Between a coil spring and a button load cell there must be something that centres the spring and puts its force squarely on the button; the pair measures how hard an operator pushes a handle on a robot track. The cell, 12.7 mm across with a 4 mm button standing 1 mm proud, lies at the bottom of a 12.8 mm bore, with 15 mm of bore left in front of the button. The spring, on the same axis, is 10 mm outside and 7.6 mm inside, 20 mm long at rest and 18 mm when pushed home, and gives 9 to 18 N. The place is dusty and sometimes damp, and 300 are used a year.

Friction or tilt would falsify the reading, so the pad is a short piston: a 12.6 mm disc that the 12.8 mm bore guides with 0.1 mm a side.

- The disc is 3 mm thick, and its flat underside rests on the button alone.
- A spigot, 7.4 mm in diameter and 4 mm long, enters the spring with 0.1 mm a side and keeps it on the cell's axis. It takes up only part of the spring's 18 mm, so it can't bottom.
- A 0.5 mm chamfer leads the spring on.
- 303 stainless turns easily and won't rust fast in the bore. At 18 N the button presses on it with only 18 / 12.6 = 1.4 MPa.
- It is turned from bar in one chucking, and the face toward the cell is then faced in a second, to leave no parting pip under the button.

The part in CadQuery (millimetres):

```python
"""Spring pad."""

import cadquery as cq

LEAD_IN = 0.5
PAD_T = 3

PAD_D, PAD_SPIGOT, PAD_SPIGOT_L = 12.6, 7.4, 4

result = (
    cq.Workplane("XY")
    .circle(PAD_D / 2)
    .extrude(PAD_T)
    .faces(">Z")
    .workplane()
    .circle(PAD_SPIGOT / 2)
    .extrude(PAD_SPIGOT_L)
    .faces(">Z")
    .edges()
    .chamfer(LEAD_IN)
)
```
